A linear module's carriage rolls on two rows of 2.5 mm steel balls, one along each inner wall of an aluminium base 290 mm long; this part is the running surface for one row. It sits in a groove 6 mm wide and 3.5 mm deep, open along the wall and at both ends. Measured from the wall's face, the ball centres run 0.25 mm outside it on the groove's midline, and a 0.5 mm wire that travels with the balls has its centre 1.35 mm below it. Blocks are bolted flat against the base's ends, and the loaded carriage is slid in from one end before they go on. The worst-loaded ball pushes across the groove, up or down, with 195 N, at up to 300 mm/s. We need 2,000 a year.

One row must carry load both up and down, so the raceway is a gothic arch that touches the ball at 45°. The contact then sees 195 / sin 45° = 276 N. With arcs of 0.53 ball diameters in hardened 100Cr6, a 2.5 mm ball bears 76.3 × 2.5² = 477 N standing.

The bar is 6.03 mm wide, which gives 0.03 mm of press in the groove. The last 0.5 mm of its back edges leans in at 30°, so it spreads the aluminium instead of shaving it. At 289.4 mm it lies 0.3 mm behind each end, and the blocks bear on the base alone.

A root slot 0.9 mm wide and 1.85 mm deep clears the wire by 0.2 mm at the sides and 0.25 mm below, and relieves the grinding wheel. A 15° funnel at each end leads the balls in. The bar is milled soft and hardened. Its raceway is ground after pressing, which removes whatever bend the pressing leaves.

The part in FreeCAD (millimetres):

```python
"""Base track, along X about its middle: the raceway looks up (+Z), the wall's face is z = 0, and the balls' load up and down the wall acts along Y."""

import math
import FreeCAD as App
import Part
from FreeCAD import Vector

LEAD_IN = 0.5
BASE_L = 290
BALL_D = 2.5
GUIDE_GAP = 0.5
TRACK_W, TRACK_T, TRACK_PRESS = 6, 3.5, 0.03
TRACK_FLANK = (TRACK_W + TRACK_PRESS) / 2
TRACK_SHORT = 0.6  # a track lies in the middle of its seat's length, so that the blocks bear on the aluminium alone
TRACK_LEAD_ANGLE = 30  # a lead-in along both back edges spreads the seat without shaving it, and clears its corners
ARCH_R = 0.53 * BALL_D
ARCH_OFFSET = (ARCH_R - BALL_D / 2) / 2**0.5  # of each flank's centre from the ball's, both ways
ROOT_W, ROOT_DEPTH = 0.9, 1.85  # the wheel's relief, a grease channel, and room for the wire that travels with the balls
MOUTH_D, MOUTH_Z, MOUTH_ANGLE = 3.175, 0.3, 15  # a funnel at each end of a track, 0.3 wider all round than the ball


def symmetric(half):
    """Corners (u, v) of a whole outline, from those of its right half, listed from the bottom up."""
    return [*half, *[(-u, v) for u, v in reversed(half)]]


TRACK_SECTION = symmetric([(TRACK_FLANK - LEAD_IN * math.tan(math.radians(TRACK_LEAD_ANGLE)), -TRACK_T), (TRACK_FLANK, LEAD_IN - TRACK_T), (TRACK_FLANK, 0)])


def arch(start, length):
    """A raceway, along X from start: two arcs that touch the ball at 45 degrees."""
    left, right = [
        Part.makeCylinder(ARCH_R, length, Vector(start, side * ARCH_OFFSET, GUIDE_GAP / 2 + ARCH_OFFSET), Vector(1, 0, 0))
        for side in (-1, 1)
    ]
    return left.common(right)


length = BASE_L - TRACK_SHORT

end = length / 2
points = [Vector(-end, u, v) for u, v in TRACK_SECTION]
bar = Part.Face(Part.makePolygon(points + points[:1])).extrude(Vector(length, 0, 0))
bar = bar.cut(Part.makeBox(length, ROOT_W, ROOT_DEPTH, Vector(-end, -ROOT_W / 2, -ROOT_DEPTH)))
bar = bar.cut(arch(-end, length))
for way in (-1, 1):
    angle = math.radians(way * MOUTH_ANGLE)
    axis = Vector(math.cos(angle), 0, -math.sin(angle))
    mouth_l = 5 * MOUTH_D
    bar = bar.cut(Part.makeCylinder(MOUTH_D / 2, mouth_l, Vector(way * end, 0, MOUTH_Z) - axis * (mouth_l / 2), axis))

result = bar.removeSplitter()
Part.show(result)
```
